Inside a steel switch box, a loose insulating sheet 2 mm thick covers live wires and must come off for service. Each end rests on a support, 4,000 a year in all, that carries it from the box's flat side wall and takes an M5 screw from above. The wall is 10 mm outward from the screw's axis, and the sheet has a notch 28 mm wide that starts 6 mm outward from that axis. The load is only the sheet's own 20 g at each end and the tightening of the screw.

With so little load, a plain angle will do: 2 mm DC01, laser cut and bent once, 26 mm wide so that it passes the 28 mm notch with 1 mm a side. The upright flange is 16 mm high, lies flat on the wall and is spot welded there.

The inside bend radius is 2 mm, so the curve begins 6 mm from the screw's axis, just where the notch starts. The sheet therefore lies on flat metal and doesn't ride up on the bend.

A 6.4 mm hole takes an M5 clinch nut from below, because a thread cut in 2 mm of sheet would have only two and a half turns. The shelf runs 8 mm inward from the axis, which leaves 4.8 mm of metal beside the hole.

The model, in CadQuery:

```python
"""Shield bracket."""

import cadquery as cq

BOX_W = 235
SHEET = 1.5
WALL = BOX_W / 2 - SHEET
SHIELD_X = 106

at = WALL - SHIELD_X - 1  # middle of the upright leg
t = 2
width = 26
reach = 16
root = 17
inside = t  # inside radius of the bend
outside = inside + t

# A flat piece along X, bent square up to reach
bracket = (
    cq.Workplane("XZ")
    .moveTo(at - root, 0)
    .lineTo(at + t / 2 - outside, 0)
    .tangentArcPoint((outside, outside))
    .lineTo(at + t / 2, reach)
    .lineTo(at - t / 2, reach)
    .lineTo(at - t / 2, outside)
    .tangentArcPoint((-inside, -inside))
    .lineTo(at - root, t)
    .close()
    .extrude(width / 2, both=True)
)

bracket = bracket.faces("<Z").workplane(origin=(0, 0, 0)).hole(6.4)

result = bracket
```
